We need the moving link between a crank and the plate that slides under a carried pod. It rides on two miniature guides and turns the crank's half turn into an 80 mm stroke.

Take z from the vehicle's underside, y from the crank's axis, x along the stroke. The guides' carriages have their tops at z 21 and their middles at y ±102, with M3 threads at ±7.5 in x and ±10 in y. The catch plate, 3 mm thick and 164 wide, hangs below with its top at z 12. The crank's pin is a 10 mm roller at 40 mm radius, from z 17.5 to 24.5. The crank's arm sweeps over at z 28, out to 48 mm from its axis.

A dropped pod presses the plate with 220 N, 93 mm ahead of the carriages' middles. The crank pushes with 1 N m / 0.04 m = 25 N in mid-stroke. Clean room, so wear matters. Two per vehicle, 600 a year.

One bar does it, stepped on its underside. Its ends lie on the carriages at z 21 and are 5 mm thick. Between them, over 164 mm, it goes down to z 12 to meet the catch plate. The top at z 26 passes 2 mm under the crank's arm.

It is milled from 6061-T6 bar, on both sides. The dropped pod twists the ends: 220 N × 93 mm is 20.5 N m, half for each. In a section of 28 × 5 mm that makes 10,200 / (0.29 × 28 × 5²) = 50 MPa of shear, which this alloy bears well.

The crank's roller needs a slot across the stroke. It is 10.1 mm wide for a 10 mm roller, so there is little lost motion, and its end centres lie at ±41 mm, 1 mm beyond the roller's way. It goes right through, so the cutter works from one side. The roller runs on its flanks, so the part is hard-anodised, 25 µm, against wear and dust.

Eight clearance holes match the carriages. Four M3 threads from below hold the plate, two near each end of the lower part.

CAD program (OpenSCAD, mm):

```openscad
// Catch yoke.

$fn = 96;

FLOOR_T = 8;
PANEL = 3;
CATCH_HALF = 82;
CATCH_Z = 9;
CATCH_CRANK = 40;
YOKE_X = 23;
CATCH_RAIL_Y = 102;
SCREW = 3;        // M3
PITCH = 0.5;
CLEAR = 3.4;
GUIDE_H = 13;
GUIDE_HOLES = [7.5, 10];
CATCH_SCREW_L = 10;
CATCH_SCREW_Y = [58, 74];

seat = FLOOR_T + GUIDE_H;
top = seat + 5;
eps = 0.01;

function pm(v) = [-v, v];

// A pad between limits.
module block(x, y, z)
    translate([x[0], y[0], z[0]])
        cube([x[1] - x[0], y[1] - y[0], z[1] - z[0]]);

// A round hole from z[0] to z[1].
module bore(d, z)
    translate([0, 0, z[0]])
        cylinder(d = d, h = z[1] - z[0]);

// A bar or slot with round ends about the points a and b.
module slot(a, b, width, z)
    hull()
        for (p = [a, b])
            translate(p) bore(width, z);

// Clearance holes for the screws into the guide blocks.
module yoke_screws()
    for (y = pm(CATCH_RAIL_Y), dx = pm(GUIDE_HOLES[0]), dy = pm(GUIDE_HOLES[1]))
        translate([YOKE_X + dx, y + dy, 0])
            bore(CLEAR, [seat - eps, top + eps]);

// Threads at the major diameter; a blind one runs 2 pitches past the screw, and its drill some spare pitches more.
module catch_screws(spare = 3) {
    end = CATCH_Z + CATCH_SCREW_L + 2 * PITCH;
    for (y = CATCH_SCREW_Y, side = pm(1))
        translate([YOKE_X, side * y, 0]) {
            bore(SCREW, [CATCH_Z + PANEL - eps, end]);
            bore(SCREW - PITCH, [end - eps, end + spare * PITCH]);
        }
}

module catch_yoke() {
    x = [YOKE_X - 14, YOKE_X + 14];
    difference() {
        union() {
            block(x, pm(CATCH_RAIL_Y + 14), [seat, top]);
            block(x, pm(CATCH_HALF), [CATCH_Z + PANEL, seat + eps]);
        }
        slot([YOKE_X, -CATCH_CRANK - 1], [YOKE_X, CATCH_CRANK + 1], 10.1, [0, top + eps]);
        yoke_screws();
        catch_screws();
    }
}

catch_yoke();
```
